After a stepper motor's stator is wound, each slot must be shut so that no turn can reach the rotor, and its two coils, which belong to different phases at up to 310 V DC, must be kept apart. The part slides in from one end, 40,000 a year.

Distances are from the axis. The poles stand at 45 degrees. The lined backs of their shoes lie at 35.7 mm, measured 4 mm to either side of the slot's centre line, with an open mouth of 4.7 mm between the tips. The coils' flanks are 12.7 mm from their poles' centre lines, from 36.7 mm out to the lined slot back at 47.7 mm. The stack is 119.8 mm long.

At both ends, moulded cheeks 25.4 mm wide and 1.5 mm thick stand square across each pole, with their inner faces at 35.2 mm. Keep within 9 mm of the stack's ends. In some slots a 4.6 mm sleeve lies in the middle of the back. Varnish follows; class B.

A constant section that slides in endways can be cut from an endless profile, so I use PET and need no mould.

The section has a bar and two wings. The bar is 8 mm wide and 0.5 mm thick and lies at 35.8 mm, just behind the shoes. It covers the 4.7 mm mouth with 1.6 mm to spare on each side, and still passes inside the end cheeks. From it a wing runs along each coil, 0.1 mm off its flank, almost to the slot's back. That play lets the wedge slide in, and varnish fills it later.

Two thin wings, not one middle wall, put two layers between the phases and leave the middle of the slot free for the sleeve. The wedge is 131.8 mm long, so it stands 6 mm out of each end and parts the coils where they begin to turn as well.

CAD program (build123d, mm):

```python
"""Slot wedge. It keeps the turns in the slot and on their poles, and stands between the two phases; z = 0 at the middle of the stack."""

from math import cos, radians, sin, tan
from build123d import *

SHEET, STATOR_COUNT = 0.5, 240  # the die counts by the strip's measured thickness, and holds the stack to +-0.25
SKIM = 0.1  # ground off each end of the stack before it is wound, so that the bells sit square and on bare iron
STACK_LEN = STATOR_COUNT * SHEET - 2 * SKIM
POLES = 8
SECTOR = 360 / POLES
POLE_W, YOKE = 11, 48.2  # YOKE: from the axis to the slots' backs
LINER_T = 0.5
COVER_W = POLE_W + 2 * LINER_T
WEDGE_IN, WEDGE_W, WEDGE_T, WEDGE_OUT = 35.8, 8, 0.5, 6  # lies behind the shoes, and stands out between the end turns
WEDGE_PLAY = 0.1  # it slides in after winding, and the varnish fills the play
COIL_OUT = YOKE - LINER_T
COIL_BUILD = 6.7
COIL_SIDE = COVER_W / 2 + COIL_BUILD  # from the pole's centre


def polar(radius, angle):
    return radius * cos(radians(angle)), radius * sin(radians(angle))


def turned(corners, angle):
    """Corners (x, y, radius) turned about the axis."""
    c, s = polar(1, angle)
    return [(x * c - y * s, x * s + y * c, r) for x, y, r in corners]


def outline(corners):
    """The face within corners (x, y, radius)."""
    with BuildSketch() as sketch:
        with BuildLine():
            FilletPolyline([c[:2] for c in corners], radius=[c[2] for c in corners], close=True)
        make_face()
    face = sketch.face()
    return face if face.normal_at().Z > 0 else -face


def slope(angle):
    return tan(radians(angle))


def wedge_corners():
    """About the slot's centre line on +x: a bar that shuts the mouth, and a wing on the side of each coil, out to the slot's back."""
    bar, faces = WEDGE_IN + WEDGE_T, (COIL_SIDE + WEDGE_PLAY, COIL_SIDE + WEDGE_PLAY + WEDGE_T)
    roots = [(bar, y / cos(radians(SECTOR / 2)) - bar * slope(SECTOR / 2), 0) for y in faces]
    tips = turned([(COIL_OUT - WEDGE_PLAY, y, 0) for y in faces], -SECTOR / 2)
    half = [(WEDGE_IN, -WEDGE_W / 2, 0), (bar, -WEDGE_W / 2, 0), roots[0], *tips, roots[1]]
    return [*half, *((x, -y, r) for x, y, r in reversed(half))]


with BuildPart() as wedge:
    extrude(outline(wedge_corners()), STACK_LEN / 2 + WEDGE_OUT, both=True)

result = wedge.part
```
